- One sheet of the stator core of a servo motor: twelve teeth, one coil on each, round an eight-pole rotor.
- Datum: axis, with a tooth centred at 0°; mm.
- Rotor: 72 across, 1 of air all round; gap field about 0.8 T, up to 200 Hz.
- Housing: aluminium bore of 122.00, fitted hot, working to 85 °C. It must centre the pack; epoxy carries the 10.7 N m peak when hot.
- A 3 wide key at 30° reaches in to radius 58.8.
- Moulded insulators locate by a 2 peg at radius 56.4 behind every tooth, on both ends.
- Wedges 2.4 thick lie between the coils and must not escape to the bore.
- Sheets must hold together as a pack before winding, and be welded outside.
- 1,480,000 sheets a year.

Nearly one and a half million sheets a year call for a progressive die. At 200 Hz, 0.5 mm M400-50A is thin enough to keep eddy losses moderate.

The teeth are 12 wide. The 19.4 tooth pitch at the bore gathers 0.8 T into 0.8 × 19.4/12 = 1.3 T, below saturation. Their shoes leave a 2.1 slot mouth, too narrow for the 2.4 wedge.

The outside is 122.09, a 0.09 shrink in the bore. That centres the pack but is used up at about 85 °C, where the epoxy takes over.

Six round pegs, pressed 0.25 into the next sheet, hold the pack together. They sit in the yoke between the teeth. The four weld grooves and the key notch lie behind teeth instead, where the yoke is deepest, since it is only about 5 at mid-slot.

The model, in CadQuery:

```python
"""Stator lamination."""

import math
import cadquery as cq

WIDE_SLIP = 0.1
GLUE_GAP = 0.02
SHRUNK = 0.09
SHEET = 0.5
INTERLOCK_D = 2.5
INTERLOCK_H = 0.25
STATOR_D, STATOR_BORE, STATOR_LOCKS, STATOR_LOCK_CIRCLE = 122, 74, 6, 117
TEETH, TOOTH_W, SHOE_X, YOKE_X, SLOT_MOUTH, SLOT_R = 12, 12, 39.5, 54, 2.1, 0.4
WELD_GROOVES, WELD_GROOVE_R = 4, 1.5
KEY = 3
KEY_ANGLE = 30
KEY_OUT = 61.8
PEG_X = 56.4
PEG_HOLE = 2


def tan(degrees):
    return math.tan(math.radians(degrees))


def polar(r, degrees):
    return r * math.cos(math.radians(degrees)), r * math.sin(math.radians(degrees))


def on_circle(diameter, first, count=4):
    return [polar(diameter / 2, first + k * 360 / count) for k in range(count)]


def beside(x, gap):
    """How far from the middle of the tooth on +X a gap of that width begins, which runs along the middle of the slot."""
    return x * tan(180 / TEETH) - gap / 2 / math.cos(math.pi / TEETH)


def across_slot(side):
    """The corners of one side of the slot beside the tooth on +X, mirrored to its other side."""
    return [polar(math.hypot(x, y), 360 / TEETH - math.degrees(math.atan2(y, x))) for x, y in side[::-1]]


def slot_corners():
    """The slot between the tooth on +X and the next, open to the bore."""
    half = 180 / TEETH
    mouth = lambda x: (x, beside(x, SLOT_MOUTH))
    side = [mouth(STATOR_BORE / 2 - 3), mouth(SHOE_X), (SHOE_X, TOOTH_W / 2), (YOKE_X, TOOTH_W / 2)]
    return [*side, (YOKE_X, YOKE_X * tan(half)), *across_slot(side)]


WELD_GROOVE_AT, PEG_HOLES = on_circle(STATOR_D + 1, 0, WELD_GROOVES), on_circle(2 * PEG_X, 0, TEETH)
STATOR_LOCK_AT = on_circle(STATOR_LOCK_CIRCLE, 180 / TEETH, STATOR_LOCKS)
KEY_IN, KEY_NOTCH_W = KEY_OUT - KEY - GLUE_GAP, KEY + WIDE_SLIP
NOTCH_X0, NOTCH_X1 = KEY_IN - 0.2, KEY_OUT + 1

key_notch = (
    cq.Workplane("XY")
    .center((NOTCH_X0 + NOTCH_X1) / 2, 0)
    .rect(NOTCH_X1 - NOTCH_X0, KEY_NOTCH_W)
    .extrude(SHEET)
    .edges("|Z")
    .fillet(0.3)
    .rotate((0, 0, 0), (0, 0, 1), KEY_ANGLE)
)
slot = cq.Workplane("XY").polyline(slot_corners()).close().extrude(SHEET).edges("|Z").fillet(SLOT_R)

part = (
    cq.Workplane("XY")
    .circle((STATOR_D + SHRUNK) / 2)
    .circle(STATOR_BORE / 2)
    .extrude(SHEET)
    .pushPoints(WELD_GROOVE_AT)
    .circle(WELD_GROOVE_R)
    .cutThruAll()
    .cut(key_notch)
)
for k in range(TEETH):
    part = part.cut(slot.rotate((0, 0, 0), (0, 0, 1), k * 360 / TEETH))
part = part.pushPoints(PEG_HOLES).circle(PEG_HOLE / 2).cutThruAll()

# Interlocks: each peg is pressed into the pit of the next sheet
part = (
    part.pushPoints(STATOR_LOCK_AT)
    .circle(INTERLOCK_D / 2)
    .extrude(SHEET + INTERLOCK_H)
    .pushPoints(STATOR_LOCK_AT)
    .circle(INTERLOCK_D / 2)
    .cutBlind(INTERLOCK_H)
)

result = part
```
